Two boxed speakers lie on a plate in a kiosk's head, and two of these hold each one down, so 400 are needed a year. Looking along a speaker, with the plate's top on its centreline as datum, the box is 36 mm square and weighs 50 g. A 4 mm foam pad on its top should be squeezed to 2.7 mm to stop rattles. The plate is 62 mm wide and has M3 threads 26 mm to either side. Along the speaker, 22 mm from one hold-down's middle to the next is available.

The load is small: 50 g and the push of the foam. A thin hat of galvanised sheet is enough, 0.91 mm thick and 10 mm wide, cut by laser and bent four times. At 22 mm spacing that leaves 12 mm between the two.

The inside is 36.4 mm wide, 0.2 mm clear of the box on each side, and 38.7 mm high, which is the box plus the pad at 2.7 mm. Once the feet are screwed flat, the height sets the squeeze.

The feet run out to the plate's edges, 62 mm overall. Their holes are 3.8 mm for M3 screws, because four bends in a row add up their errors. At 26 mm from the middle, a 5.7 mm screw head stays about 3 mm clear of the bend. The feet are bent first, then the two upper corners.

The part in build123d (millimetres):

```python
"""Hoop strap. A hat over a speaker and its foam pad."""

from build123d import *

Z = Vector(0, 0, 1)
CLEAR = {3: 3.4, 4: 4.5, 5: 5.5, 8: 9}
PAD_SQUEEZED = 2.7
HEAD_PLATE_W = 62
SPEAKER = 36
STRAP_T = 0.91
STRAP_W = 10
STRAP_SCREW_Y = 26


def both_sides(right):
    """A symmetric outline from its right half, listed upward."""
    return right + [(-x, y) for x, y in right[::-1]]


def strip(points, t):
    """The section of bent sheet: one face runs through the points, the metal lies to its left, inner radius t."""
    near = [Vector(p) for p in points]
    lefts = [Z.cross(b - a).normalized() for a, b in zip(near, near[1:])]
    far = [p + (a + b) * (t / (1 + a.dot(b))) for p, a, b in zip(near, lefts[:1] + lefts, lefts + lefts[-1:])]
    with BuildSketch(mode=Mode.PRIVATE) as section:
        Polygon(*near, *far[::-1], align=None)
        for k in range(1, len(near) - 1):
            outer, inner = (near[k], far[k]) if lefts[k - 1].cross(lefts[k]).Z > 0 else (far[k], near[k])
            fillet(section.vertices().sort_by_distance(outer)[0], 2 * t)
            fillet(section.vertices().sort_by_distance(inner)[0], t)
    return section.sketch


half = SPEAKER / 2 + 0.2
with BuildPart() as part:
    path = both_sides([(HEAD_PLATE_W / 2, 0), (half, 0), (half, SPEAKER + PAD_SQUEEZED)])
    extrude(Plane.XZ * strip(path[::-1], STRAP_T), amount=STRAP_W / 2, both=True)
    with GridLocations(2 * STRAP_SCREW_Y, 0, 2, 1):
        Hole(CLEAR[3] / 2 + 0.2)

result = part.part
```
